Fingers need a secure hold on a slim stainless objective, which is screwed into a laser head by hand from below with about 1 N·m, right-hand thread. The barrel has a 29 mm shoulder, the datum; below it lie a relief groove 1 mm long and 25.2 mm across, 3.5 mm with an M26 x 0.5 right-hand thread, and then a plain 25 mm cylinder down to 23.5 mm, where a removable cap begins. The band goes on from below and must not come loose when the objective is unscrewed. One is needed per head, 300 a year, in a room with glass dust that is wiped clean.

Screwing the objective in also tightens the band on its thread, but unscrewing it would loosen the band. The thread is therefore bonded. Over some 290 mm² at 13 mm radius, 1 N·m is about 0.27 MPa.

The band is 11 mm long, enough for the fingertips, and leaves the cap free. It is 29 mm outside, flush with the shoulder except at the flutes, which end against it in steps 0.16 mm deep. Dust can lodge there. The lower end is bevelled down toward the barrel.

Its grip is 84 straight flutes, 0.16 mm deep, over the upper 7.3 mm. They are shallow and round, but their lower ends are closed by steps just as deep, so glass dust can't be wiped out along them. As drawn, the band misses that need. The flutes must run on down into the bevel, over the upper 9.3 mm, with BAND_KNURL_H at 22.2; then they wipe clean downward. The bore is 25.1 mm and slides over the barrel up to the thread.

It is turned from 303 stainless like the barrel, so both expand alike, and then fluted.

The model, in build123d:

```python
"""Grip band, the way up that it sits on the barrel.

z = 0 is its lower end, and the barrel's shoulder is at z = 11.
BAND_H0, BAND_H1 and BAND_KNURL_H count from the objective's lower tip.
"""

from build123d import *

OBJECTIVE_D = 29
BARREL_D = 25
BAND_H0, BAND_H1, BAND_KNURL_H, BAND_RIBS = 20.5, 31.5, 24.2, 84
BAND_THREAD, BAND_THREAD_L = 26, 4.5
KNURL_DEPTH = 0.16
BAND_FLUTE = 1.5


def upward(z):
    return Plane.XY.offset(z)


def counterclockwise(points):
    area = sum(a[0] * b[1] - a[1] * b[0] for a, b in zip(points, [*points[1:], points[0]]))
    return list(points) if area > 0 else list(points)[::-1]


def section(profile):
    """The half section of a turned piece."""
    with BuildSketch(Plane.XZ) as half:
        Polygon(*counterclockwise(profile), align=None)
    return half.sketch


def ribs(d, count, flute):
    """The round flutes of a cut straight knurl."""
    with BuildSketch() as grooves:
        with PolarLocations((d + flute) / 2 - KNURL_DEPTH, count):
            Circle(flute / 2)
    return grooves.sketch


def band_profile():
    r, a, length = OBJECTIVE_D / 2, (BARREL_D + 0.1) / 2, BAND_H1 - BAND_H0
    return [(a, 0), (a + 0.3, 0), (r - 0.8, 1.2), (r - 0.5, 1.2), (r, 2), (r, length), (BAND_THREAD / 2, length), (BAND_THREAD / 2, length - BAND_THREAD_L - 1), (a, length - BAND_THREAD_L - 1)]


with BuildPart() as band:
    revolve(section(band_profile()), Axis.Z)
    extrude(upward(BAND_KNURL_H - BAND_H0) * ribs(OBJECTIVE_D, BAND_RIBS, BAND_FLUTE), amount=BAND_H1 - BAND_KNURL_H, mode=Mode.SUBTRACT)

result = band.part
```
